The round head of a robot waiter should seem to float a little above its collar. This piece goes between them and makes a dark step, 5 to 12 mm high, that stays in the head's shadow.

Measured from the middle of the head's flat base:
- the head's base is about 190 mm across, and the collar below is a flat plate, larger all round;
- both have four 4.5 mm holes on a rectangle 76 mm wide and 72 mm long, for M4 screws from below;
- both have a 16 mm cable hole, 36 mm ahead of the middle.

If someone pushes the top of the head with 100 N, about 24 N m reaches this piece, and the head must not rock. It is seen from the side and wiped with a damp cloth. 150 a year.

It needs two parallel faces, five holes and a dark edge. A disc cut from 8 mm black ABS sheet gives all that without moulding or paint, and scratches on the rim stay black. A router cuts the outline and the cable hole; a laser would melt the rim and drive poisonous fumes out of the ABS. The four screw holes are drilled, which keeps them straight through this thickness.

A diameter of 160 mm sets the edge about 15 mm inside the head's base, well in its shadow. It also gives the head a wide foot. When the head is pushed forward it tilts over the disc's front edge, 80 mm from the middle, while the rear screws hold 36 mm behind it. So 24 N m pulls each of the two with 24 / 0.116 / 2 = 103 N, which is little for an M4.

I leave the middle solid. An open ring would save some grams, but the head's thin base would lose its support round the screws.

The model, in FreeCAD:

```python
"""Neck ring. It lies on the collar at z = 0, and the head's base lies on it at z = 8; the front is toward -y."""

import FreeCAD as App
import Part
from FreeCAD import Vector

SIDES = (1, -1)  # left, right
CLEAR = {3: 3.4, 4: 4.5, 5: 5.5, 6: 6.6, 8: 9}  # clearance drills
NECK_D, NECK_T = 160, 8
HEAD_SCREWS, HEAD_CABLE_Y, HEAD_CABLE_D = (76, 72), -36, 16


def grid(size, x=0, y=0):
    return [(x + a * size[0] / 2, y + b * size[1] / 2) for a in SIDES for b in SIDES]


def neck_holes():
    """Four screws and the cable way, in line through collar, neck ring and head."""
    holes = [Part.makeCylinder(CLEAR[4] / 2, NECK_T + 2, Vector(x, y, -1)) for x, y in grid(HEAD_SCREWS)]
    holes.append(Part.makeCylinder(HEAD_CABLE_D / 2, NECK_T + 2, Vector(0, HEAD_CABLE_Y, -1)))
    return holes


neck = Part.makeCylinder(NECK_D / 2, NECK_T)
neck = neck.cut(neck_holes())

result = neck
Part.show(result)
```
